This ring joins the lower port tube of a vacuum valve to its wider barrel and carries the flat seat. Heights are from the seat plane, on the valve's axis.

- Below: tube 63.5 x 1.6 mm, its square end 6.5 mm under the seat.
- Above: barrel tube 76.2 x 1.6 mm, its square end 3 mm over the seat.
- Poppet: flat disc, 70 mm across with 0.8 mm edge chamfers. Its rubber ring seals on a 63 mm circle, then the disc lands on metal.
- Flow needs at least 55 mm clear bore.
- M8 bolts pass outside on a 92.2 mm circle, heads and all; stay within 77 mm diameter.
- Load: 1 bar from either side, and up to 5 kN from an overtightened poppet.
- Vacuum to 1e-9 mbar, baked at 150 °C; no trapped gas.
- 400 a year.

Two tubes of different size and a fine sealing face call for a weldable turned ring, in 304L like vacuum tube.

The seat is flat from a 59 mm bore out to the 73 mm barrel bore, with a 0.8 mm corner radius that the poppet's chamfer clears. Above it stands a lip 3 mm high and 1.6 mm thick. It matches the barrel's wall, so a butt weld can melt fully through and leave no crevice, and the seam stays off the seat.

Below, a socket 63.8 mm wide and 2 mm deep centres the port tube, which is welded from inside. The bore opens from 59 to 60.3 mm to meet the tube's bore without a step. Outside, a 45° cone joins the two diameters.

Welding will pull the seat out of flat, so it is skimmed once the body is complete. At 5 kN the poppet's outer land, about 240 mm², presses on it with 21 MPa.

The part in CadQuery (millimetres):

```python
"""Seat ring. The solid's z = 0 is its foot, 8.5 mm under the seat; CONE_Z, SEAT_Z and BARREL_Z are heights from the lower port's flange face.

When the body has been welded, the seat and the recess in the flange at the barrel's upper end are skimmed in one chucking.
"""

import cadquery as cq

BREAK = 0.3
TUBE_PLAY = 0.3  # play of drawn tube in its weld seat
WALL = 1.6
TUBE_D, BARREL_D = 63.5, 76.2
TUBE_BORE, BARREL_BORE = TUBE_D - 2 * WALL, BARREL_D - 2 * WALL
CONE_Z = 39
CONE_FOOT_D = 64.5
CONE_H = (BARREL_D - CONE_FOOT_D) / 2
SEAT_Z, SEAT_BORE, SEAT_CORNER, TUBE_SOCKET = 47.5, 59, 0.8, 2
SEAT_LIP = 3  # as thin as the barrel: it keeps their butt seam open and clear of the seat
BARREL_Z = SEAT_Z + SEAT_LIP


socket, seat, top = (TUBE_D + TUBE_PLAY) / 2, SEAT_Z - CONE_Z, BARREL_Z - CONE_Z

# Half section in the XZ plane through (r, z)
section = (
    cq.Sketch()
    .polygon([
        (socket, 0),
        (CONE_FOOT_D / 2, 0),
        (BARREL_D / 2, CONE_H),
        (BARREL_D / 2, top),
        (BARREL_BORE / 2, top),
        (BARREL_BORE / 2, seat),
        (SEAT_BORE / 2, seat),
        (TUBE_BORE / 2, TUBE_SOCKET),
        (socket, TUBE_SOCKET),
        (socket, 0),
    ])
    .vertices(cq.selectors.NearestToPointSelector((BARREL_BORE / 2, seat, 0)))
    .fillet(SEAT_CORNER)
    .reset()
    .vertices("<X")
    .chamfer(BREAK)
    .reset()
)

ring = cq.Workplane("XZ").placeSketch(section).revolve(360, (0, 0, 0), (0, 1, 0))

result = ring
```
